On each pivot of a tilting gripper, a 2.0 mm gap remains between the 18 mm bronze flange of a bearing bush and the anodised aluminium part that swings there: the bar's lug on the lower pivot, the cylinder's trunnion on the upper. Something has to fill most of it, so that the lug or trunnion is guided sideways without metal rubbing on metal. It sits loose on a 9.96 mm ground pin, swings through up to 45° and takes about 40 N of side load. The pins are greased once a year. There are four gaps in each gripper, so 120 a year.

Aluminium running on bronze would wear through its anodised skin, so the filler should be softer than both and slide well with little grease. Acetal does that, and a plain ring turned from rod is all it takes.

I make it 1.8 mm thick, which leaves 0.2 mm of float in the 2.0 mm gap. The lug or trunnion then cannot bind if the plates stand slightly closer than planned.

The outside matches the bush flange at 18 mm, so the ring is backed by bronze out to its edge. The bore is 10.2 mm, loose on the pin, because the ring has no need to centre anything. On that face 40 N makes about 0.2 MPa, which is very little for acetal.

The model, in FreeCAD:

```python
"""Thrust washer. Takes up the room between a bush flange and the lug or trunnion"""

import FreeCAD as App
import Part
from FreeCAD import Vector

PIVOT_D = 10
BUSH_FLANGE_D = 18
THRUST_T = 1.8

THRUST_BORE = PIVOT_D + 0.2

ring = Part.makeCylinder(BUSH_FLANGE_D / 2, THRUST_T)
bore = Part.makeCylinder(THRUST_BORE / 2, THRUST_T + 2, Vector(0, 0, -1))

result = ring.cut(bore)
Part.show(result)
```
